The base of a hand-pumped jack closes its cylinder and oil tank, carries the pump and houses the valves. 3,000 a year. Oil reaches 72 MPa; 69 kN passes down into a flat plate.

Millimetres from the cylinder's axis and the underside, front is −y:
- Plate: M6 screws from below at (−20, 20) and (20, −20).
- Cylinder, 35 bore: M42 × 1.5, end at z 19.2 on a 35 × 1.5 O-ring.
- Tank shell: 60 across, gasket at z 31.
- Pump: M16 × 1.5 at x 45, copper washer at z 19.
- Lever link, 12 thick: 8 mm pin along x, at (45, 21.8, 26.1).
- Inlet, outlet: 4 mm balls, 3 mm seats; M8 × 1 plugs on copper washers, 23 from the seat. A pin on each plug stops the ball after 2.5 of lift.
- Release: same ball and seat; M10 × 1 screw from the front, rising 15°, bore 32 deep.
- Relief: 2.5 mm ball, 1.5 mm seat; M10 × 1 cap on a copper washer, 41 from the seat. In the same thread, a set screw 25.8 from the seat loads the spring; the thread ends 1.5 past it, so that the valve can't be screwed shut.

Every joint at 72 MPa can leak, so cylinder floor, pump seat and valve chambers share one piece. It is ductile iron, sand cast with 2° of draft and then machined; from solid, about half of the block would become chips.

The passages are straight drillings. Inlet, outlet and relief lie at z 9, and six vertical holes from the cylinder, tank and pump floors meet the valve lines. A 5 mm gallery leads from the outlet chamber to the cylinder. It starts at the right-hand face, where an M6 thread takes its plug.

Copper washers need flat faces, so 2 mm is milled off the cast sides there. The seats are reamed, then coined with a ball.

The floor under the piston is 18 mm thick, which leaves room for the passages. A 12.6 mm slot takes the link, and its pin presses into a 7.97 mm hole. The sole spreads to 86 × 105 mm, and two ribs join it to the collar.

The part in CadQuery (millimetres):

```python
"""Jack base."""

from math import cos, radians, sin, sqrt, tan
import cadquery as cq

DRAFT, CAST_R = 2, 2
SOLE, SOLE_H, SOLE_R = [(-38, -55), (48, -55), (48, 5), (30, 50), (-38, 50)], 9, 10
BASE_H, COLLAR_D = 35, 72
PUMP_X, PUMP_BOSS_D = 45, 30
BLOCK_X, BLOCK_Y = 60, 33                           # holds the outlet valve and the link
RELIEF_BOSS_X, RELIEF_BOSS_W, RELIEF_BOSS_H = -48, 22, 30
RELEASE_BOSS_W = 21
FLAT_STOCK, FLAT_H, FLAT_RUN, FLAT_R = 2, 19, 28, 6  # milled flats for the plugs' copper washers
RIB_T, RIB_ANGLES, RIB_SLOPE, RIB_REACH = 7, (-123, -57), 35, 55
SLOT_Y, SLOT_FLOOR, SLOT_R = 11, 18, 3              # the link's slot
FIX_HOLES, FIX_DEPTH = [(-20, 20), (20, -20)], 10   # two M6 screws from below, with thread locker
FIX_DRILLED = 13
FLOOR = 18
TANK_FLOOR = 31
GLAND_D, GLAND_H = 38, 1.2                          # O-ring 35 x 1.5 under the cylinder
CYL_Z = FLOOR + GLAND_H
CYL_THREAD = 42
FINE = 1.5
UNDERCUT = 3
UNDER_FEMALE = 0.5
SHELL_SEAT_D = 60.6
PUMP_THREAD = 16
PUMP_FLOOR = 19
PUMP_TOP = 68
PUMP_TAP_Z = PUMP_FLOOR + 2.5
LUG_R = 8
PIVOT_Z = PUMP_TOP + LUG_R
ARM = 24
SWING = 50
LINK_L = 60
LINK_T = 12
LINK_Y = ARM * cos(radians(SWING / 2))
LINK_TOP = PIVOT_Z + ARM * sin(radians(SWING / 2))
LINK_Z = LINK_TOP - LINK_L
DOWEL_HOLE = 7.97
DOWEL_DEPTH = 29
FORK = LINK_T + 0.6
OIL_Z, TANK_R, DRAIN_D, PORT_D = 9, 25, 3, 4
SEAT = 3
CHAMBER = 7
VALVE_THREAD = 8
VALVE_DEPTH = 23
TAP_DEPTH = 10.5
GALLERY_Y, GALLERY_D, GALLERY_TAP = 14, 5, 8.5      # so far behind the outlet's seat that the plug's pin bars the ball from it
RELEASE_TILT, RELEASE_Z, RELEASE_SEAT, RELEASE_DEPTH, RELEASE_THREAD = 15, 6, 18, 32, 10  # M10 x 1
RELEASE_TAP = 13.5
RELIEF_BALL, RELIEF_SEAT, RELIEF_BORE, RELIEF_THREAD, RELIEF_DEPTH = 2.5, 1.5, 9, 10, 41  # M10 x 1
RELIEF_BALL_Z = sqrt(RELIEF_BALL**2 - RELIEF_SEAT**2) / 2
RELIEF_L = 20
SETTER_REACH = 1.5
FOLLOWER_NOSE = (4, 2)
FOLLOWER_DISC = (8, 2)
DIMPLE = 1
FOLLOWER_Z = RELIEF_BALL_Z + RELIEF_BALL / sqrt(2) - DIMPLE
RELIEF_SPRING_Z = FOLLOWER_Z + FOLLOWER_NOSE[1] + FOLLOWER_DISC[1]
SETTER_Z = RELIEF_SPRING_Z + RELIEF_L
FLAT_X, FLAT_Y, FLAT_LEFT = BLOCK_X - FLAT_STOCK, BLOCK_Y - FLAT_STOCK, RELIEF_BOSS_X + FLAT_STOCK
INLET = cq.Workplane("YZ", origin=(FLAT_X - VALVE_DEPTH, 0, OIL_Z))
OUTLET = cq.Workplane("ZX", origin=(PUMP_X, FLAT_Y - VALVE_DEPTH, OIL_Z))
GALLERY = cq.Workplane("YZ", origin=(FLAT_X, GALLERY_Y, OIL_Z))
RELIEF = cq.Workplane("ZY", origin=(FLAT_LEFT + RELIEF_DEPTH, 0, OIL_Z))
RELEASE = cq.Workplane(
    cq.Plane(
        cq.Vector(0, 0, RELEASE_Z),
        cq.Vector(1, 0, 0),
        cq.Vector(0, -cos(radians(RELEASE_TILT)), sin(radians(RELEASE_TILT))),
    )
).workplane(offset=RELEASE_SEAT)
POINT = tan(radians(31))                            # height over radius of a 118 degree drill point


def valve_holes(plane, mouth, bore, thread, seat, through, tapped=TAP_DEPTH):
    """A threaded chamber whose cone ends in the ball's seat, and the passage behind the seat."""
    shoulder, core = (bore - seat) / 2 * POINT, thread - 1
    passage = (plane.workplane(offset=shoulder), seat, shoulder + through, 0, 0)
    if core == bore:
        return [(plane.workplane(offset=mouth), bore, mouth - shoulder, thread, tapped), passage]
    step = mouth - tapped - 1.5  # a narrower bore, so that the screw's O-ring clears the thread
    return [
        (plane.workplane(offset=mouth), core, mouth - step, thread, tapped),
        (plane.workplane(offset=step), bore, step - shoulder, 0, 0),
        passage,
    ]


def upright(x, y, z):
    return cq.Workplane("XY", origin=(x, y, z))


PASSAGES = [
    *valve_holes(INLET, VALVE_DEPTH, CHAMBER, VALVE_THREAD, SEAT, INLET.plane.origin.x - TANK_R),
    *valve_holes(OUTLET, VALVE_DEPTH, CHAMBER, VALVE_THREAD, SEAT, OUTLET.plane.origin.y),
    *valve_holes(RELEASE, RELEASE_DEPTH, CHAMBER, RELEASE_THREAD, SEAT, RELEASE_SEAT, RELEASE_TAP),
    *valve_holes(RELIEF, RELIEF_DEPTH, RELIEF_BORE, RELIEF_THREAD, RELIEF_SEAT, -RELIEF.plane.origin.x, RELIEF_DEPTH - SETTER_Z + SETTER_REACH),
    (GALLERY, GALLERY_D, FLAT_X, 6, GALLERY_TAP),                                     # delivery
    (upright(0, GALLERY_Y, FLOOR), PORT_D, FLOOR - OIL_Z, 0, 0),                      # delivery into the cylinder
    (upright(0, 0, FLOOR), PORT_D, FLOOR - RELEASE_Z, 0, 0),                          # cylinder to release and relief
    (upright(PUMP_X, 0, PUMP_FLOOR), PORT_D, PUMP_FLOOR - OIL_Z, 0, 0),               # pump port
    (upright(TANK_R, 0, TANK_FLOOR), DRAIN_D, TANK_FLOOR - OIL_Z, 0, 0),              # suction
    (upright(-TANK_R, 0, TANK_FLOOR), DRAIN_D, TANK_FLOOR - OIL_Z, 0, 0),             # relief drain
    (upright(0, -TANK_R, TANK_FLOOR), DRAIN_D, TANK_FLOOR - RELEASE.plane.origin.z - 2, 0, 0),  # release drain
]


def half_section(*points):
    """Half the section of a round piece, from (diameter, z) points."""
    return cq.Workplane("XZ").polyline([(d / 2, z) for d, z in points]).close()


def drilled(mouth, d, depth):
    drill = half_section((0, 0), (d, 0), (d, -depth), (0, -depth - d / 2 * POINT)).revolve(360, (0, 0), (0, 1))
    return cq.Workplane(obj=drill.val().moved(mouth.plane.location))


def seams(body, *parts):
    """The edges along which the parts of a body meet."""

    def shared(edge):
        middle = cq.Vertex.makeVertex(*edge.positionAt(0.5).toTuple())
        return all(middle.distance(part.val()) < 0.01 for part in parts)

    return body.edges().filter(shared)


def pad(corners, radius, height, stock):
    """A drafted block of the casting, with rounded corners and top edge."""
    plan = cq.Sketch().polygon([*corners, corners[0]]).vertices().fillet(radius)
    return (
        cq.Workplane("XY", origin=(0, 0, -stock))
        .placeSketch(plan)
        .extrude(height + stock, taper=DRAFT)
        .faces(">Z")
        .edges()
        .fillet(CAST_R)
    )


def box_corners(x0, y0, x1, y1):
    return [(x0, y0), (x1, y0), (x1, y1), (x0, y1)]


def base_rib():
    slope = tan(radians(RIB_SLOPE))
    below = (
        cq.Workplane("XZ")
        .polyline([(0, 0), (RIB_REACH + SOLE_H / slope, 0), (0, SOLE_H + RIB_REACH * slope)])
        .close()
        .extrude(RIB_T, both=True)
    )
    rib = (
        cq.Workplane("XY", origin=(0, 0, CAST_R))
        .polyline(box_corners(TANK_R, -RIB_T / 2, RIB_REACH + 6, RIB_T / 2))
        .close()
        .extrude(BASE_H - CAST_R, taper=DRAFT)
        .intersect(below)
    )
    return rib.edges().sort(lambda edge: -edge.Length())[:2].fillet(CAST_R)


def base_casting(stock=0):
    """The base as cast, with that much stock on its top and its underside."""
    plan = (  # collar, pump boss and valve block
        cq.Sketch()
        .circle(COLLAR_D / 2)
        .push([(PUMP_X, 0)])
        .circle(PUMP_BOSS_D / 2)
        .reset()
        .push([(BLOCK_X / 2, BLOCK_Y / 2)])
        .rect(BLOCK_X, BLOCK_Y)
        .reset()
        .clean()
        .vertices(">Y or <Y")
        .fillet(3)
    )
    base = cq.Workplane("XY", origin=(0, 0, -stock)).placeSketch(plan).extrude(BASE_H + 2 * stock, taper=DRAFT)

    relief_boss = pad(box_corners(RELIEF_BOSS_X, -RELIEF_BOSS_W / 2, -TANK_R, RELIEF_BOSS_W / 2), 4, RELIEF_BOSS_H, stock)
    base = seams(base.union(relief_boss), base, relief_boss).fillet(CAST_R)

    boss = (
        cq.Sketch()
        .push([(0, -1)])
        .trapezoid(RELEASE_BOSS_W, RELEASE_BOSS_W + 1, 90 - DRAFT)
        .reset()
        .vertices(">Y")
        .fillet(RELEASE_BOSS_W / 2 - 1.5)
    )
    release_boss = RELEASE.workplane(offset=RELEASE_DEPTH).placeSketch(boss).extrude(-RELEASE_SEAT)
    base = seams(base.union(release_boss), base, release_boss).fillet(CAST_R)

    for angle in RIB_ANGLES:
        base = base.union(base_rib().rotate((0, 0, 0), (0, 0, 1), angle))

    sole = pad(SOLE, SOLE_R, SOLE_H, stock)
    return (
        seams(base.union(sole), base, sole)
        .filter(lambda edge: edge.Center().y < 0 or edge.Center().x < 20)
        .fillet(1.5)
    )


base = base_casting()

# seats of shell and cylinder, with the thread's undercut
base = base.cut(
    half_section(
        (0, FLOOR), (GLAND_D, FLOOR), (GLAND_D, CYL_Z), (CYL_THREAD + UNDER_FEMALE, CYL_Z),
        (CYL_THREAD + UNDER_FEMALE, CYL_Z + UNDERCUT), (CYL_THREAD, CYL_Z + UNDERCUT), (CYL_THREAD, TANK_FLOOR),
        (SHELL_SEAT_D, TANK_FLOOR), (SHELL_SEAT_D, BASE_H), (0, BASE_H),
    ).revolve(360, (0, 0), (0, 1))
)

pump_mouth = upright(PUMP_X, 0, BASE_H)
base = base.cut(pump_mouth.circle((PUMP_THREAD - FINE) / 2).extrude(PUMP_FLOOR - BASE_H))
base = base.cut(pump_mouth.circle(PUMP_THREAD / 2).extrude(PUMP_TAP_Z - BASE_H))

base = base.cut(
    upright(PUMP_X, SLOT_Y, SLOT_FLOOR)
    .box(FORK, BLOCK_Y, BASE_H, centered=(True, False, False))
    .edges("|Z")
    .fillet(SLOT_R)
)
base = base.cut(drilled(cq.Workplane("YZ", origin=(BLOCK_X, LINK_Y, LINK_Z)), DOWEL_HOLE, DOWEL_DEPTH))

# flats for the plugs
for corners in (
    box_corners(FLAT_X, -PUMP_BOSS_D / 2, BLOCK_X, BLOCK_Y),
    box_corners(RELIEF_BOSS_X, -RELIEF_BOSS_W / 2, FLAT_LEFT, RELIEF_BOSS_W / 2),
):
    base = base.cut(cq.Workplane("XY").polyline(corners).close().extrude(FLAT_H))
base = base.cut(
    upright(BLOCK_X, FLAT_Y, 0)
    .box(2 * FLAT_RUN, 2 * BLOCK_Y, FLAT_H, centered=(True, False, False))
    .edges("|Z")
    .fillet(FLAT_R)
)

for mouth, d, depth, thread, tapped in PASSAGES:
    base = base.cut(drilled(mouth, d, depth))
    if thread:
        base = base.cut(mouth.circle(thread / 2).extrude(-tapped))

for x, y in FIX_HOLES:
    mouth = cq.Workplane("YX", origin=(x, y, 0))
    base = base.cut(drilled(mouth, 5, FIX_DRILLED))
    base = base.cut(mouth.circle(3).extrude(-FIX_DEPTH))

result = base
```
